- Guides a braided 8 mm cable loom down the outside of the left knee drive and anchors it where it comes back up.
- Datum: knee axis; x forward, y up, height outward from the drive's side plate.
- The loom arrives from above at x 39. It must slide freely, because the thigh's length is adjustable by 105 mm.
- It leaves below, makes a free loop and returns upward, to be held at x 52, y 168, 9 mm off the plate.
- Its plugs are already on when it is fitted.
- Fixing: M3 threads, 3 mm deep, at x 52, y 96 and 140.
- Leg mounts occupy the plate up to x 30. A 27.5 mm hatch plug at x 72, y 118 must stay removable. Above y 150, the motor's cover lies over the plate from x 59 forward.
- Clothing and hands brush past it.
- 60 a year.

The plugs are larger than the loom, so nothing can be threaded through. Both passages are therefore open toward the plate: the loom is laid in, and screwing the guide down closes them.

On the holding side, a flange that ran on to y 182 would spoil this: 7 mm of it above the slit and 73 mm below would close both ends, and the loom would have to be threaded after all. The flange therefore ends at y 146, just above the upper screw. The block hangs on the channel's wall, and the loom is laid in from the plate's side.

The sliding side is a channel 12.5 mm wide and 106 mm long, loose round an 8 mm loom, with 2.25 mm walls. The holding side is a 12 mm long block with a 7 mm bore, which squeezes the braid by 1 mm. A 4.5 mm slit leads into it.

A 7 mm flange runs along the channel from y 88 to 146. Screw heads sink into it and leave 3 mm beneath, so an M3 × 6 uses all the thread in the plate. The flange stops at x 57, just short of the hatch plug. The channel's outer edges are rounded to 8 mm so clothing slides over.

Printed PA12 gives the channel, slit and sunk holes in one piece without tooling.

CAD program (CadQuery, mm):

```python
"""Left cable guide. Origin on the knee axis, at the side plate's face; x forward, y up.
It is drawn with its height along +z, then mirrored: in the finished part, height off the plate runs along -z."""

import cadquery as cq

CLEAR = {2: 2.2, 2.5: 2.9, 3: 3.4, 4: 4.5, 5: 5.5, 6: 6.6, 8: 9}
KNEE_TAPS = [(52, 96), (52, 140)]  # the places of the guide's two fixing threads
GUIDE_X, GUIDE_Y, GUIDE_GRIP = 39, (82, 188), (52, 168)
LOOM_D = {"Hip": 7, "Knee": 8, "Lead": 3.2}

length = GUIDE_Y[1] - GUIDE_Y[0]

channel = (
    cq.Workplane("XY", origin=(GUIDE_X, GUIDE_Y[0], 0))
    .box(17, length, 17, centered=(True, False, False))
    .edges("|Y and >Z")
    .fillet(8)
)

# ends short of the holding block, whose slit stays open for the loom
flange_start, flange_end = GUIDE_Y[0] + 6, KNEE_TAPS[1][1] + 6
flange = (
    cq.Workplane("XY", origin=(GUIDE_X, flange_start, 0))
    .box(57 - GUIDE_X, flange_end - flange_start, 7, centered=False)
    .edges("|Z")
    .fillet(4)
)

holding_block = (
    cq.Workplane("XY", origin=(GUIDE_X, GUIDE_GRIP[1] - 6, 0))
    .box(58 - GUIDE_X, 12, 15, centered=False)
    .edges("|Y and >X and >Z")
    .fillet(6)
)

loom_channel = (
    cq.Workplane("XZ", origin=(0, GUIDE_Y[0], 0))
    .center(GUIDE_X, 1.25)
    .slot2D(14.5 + 12.5, 12.5, 90)
    .extrude(-length)
)
slit = cq.Workplane("XY", origin=(GUIDE_GRIP[0], GUIDE_GRIP[1], 0)).box(4.5, 14, 18)
grip = (
    cq.Workplane("XZ", origin=(GUIDE_GRIP[0], GUIDE_GRIP[1] - 7, 9))
    .circle((LOOM_D["Knee"] - 1) / 2)
    .extrude(-14)
)

guide = (
    channel.union(flange)
    .union(holding_block)
    .cut(loom_channel)
    .cut(slit)
    .cut(grip)
    .copyWorkplane(cq.Workplane("XY", origin=(0, 0, 7)))
    .pushPoints(KNEE_TAPS)
    .cboreHole(CLEAR[3], 6.5, 4)
)

result = guide.mirror("XY")
```
